We bolt a 15 mm mast plate, which carries two precision rails, to the welded front wall of a feed robot. The wall won't be flat, and it must not twist the plate. Three M10 screws pass through 11 mm holes in the plate into threads in the wall; from the robot's middle and the floor they stand at 150 mm left and right, 518 mm up, and in the middle, 130 mm up. Design the piece that sits between wall and plate at each screw and holds them 5 mm apart. The plate's nearest edge is 20 mm from a screw's axis. The upper screws are each pulled with about 430 N, and the lower place is pressed with up to 1.6 kN. It is hosed. Yearly need: 600.

Three small seats always touch, however the wall has pulled in welding, so their differing heights can't twist the plate. Each seat is therefore a separate pad and not one long strip. But a pad leans with the wall under it, and its screw can then bend the plate: a lean of 0.5° opens a gap of 0.26 mm across 30 mm. So after welding and before coating, a flat gauge plate is laid on the three pads, and their high sides are filed until a 0.05 mm feeler enters nowhere.

I make it a 30 mm square of 5 mm S235, laser cut and welded to the wall. Its half width of 15 mm stays inside the 20 mm to the plate's edge and leaves room for the weld. Bearing area is 900 − 113 = 787 mm², so the 1.6 kN gives 2 MPa, and even 20 kN of screw clamp gives only 25 MPa.

The hole is 12 mm, 1 mm larger than the plate's. A pad welded slightly off its place then still lets the screw find its thread. The corners are rounded to 3 mm so that the coating holds on them.

The part in build123d (millimetres):

```python
"""Mast pad. The origin is on the screw's axis at the wall's face; z points from the wall to the mast plate."""

from build123d import *

PAD_T = 5
Z = Vector(0, 0, 1)
CUT = Mode.SUBTRACT
BASE = (Align.CENTER, Align.CENTER, Align.MIN)
CLEAR = {3: 3.4, 4: 4.5, 5: 5.5, 6: 6.6, 8: 9, 10: 11}


def along(at, axis):
    return Plane(origin=at, z_dir=axis).location


def rods(points, axis, d, length, mode=Mode.ADD):
    with Locations(*[along(p, axis) for p in points]):
        Cylinder(d / 2, length, align=BASE, mode=mode)


def holes(points, axis, d, depth):
    rods(points, axis, d, depth, CUT)


def outline(points, radius=0):
    """A polygon; radius is one for all corners, or a list."""
    radii = radius if isinstance(radius, list) else [radius] * len(points)
    with BuildSketch() as shape:
        with BuildLine():
            Polyline(*points, close=True)
        make_face()
        for point, r in zip(points, radii):
            if r:
                fillet(shape.vertices().sort_by_distance((*point, 0))[0], r)
    return shape.sketch


def prism(section, plane, amount, mode=Mode.ADD):
    extrude(plane * section, amount, dir=plane.z_dir, mode=mode)


def rounded(us, vs, radius):
    return outline([(us[0], vs[0]), (us[1], vs[0]), (us[1], vs[1]), (us[0], vs[1])], radius)


with BuildPart() as pad:
    prism(rounded((-15, 15), (-15, 15), 3), Plane.XY, PAD_T)
    holes([(0, 0, 0)], Z, CLEAR[10] + 1, PAD_T)

result = pad.part
```
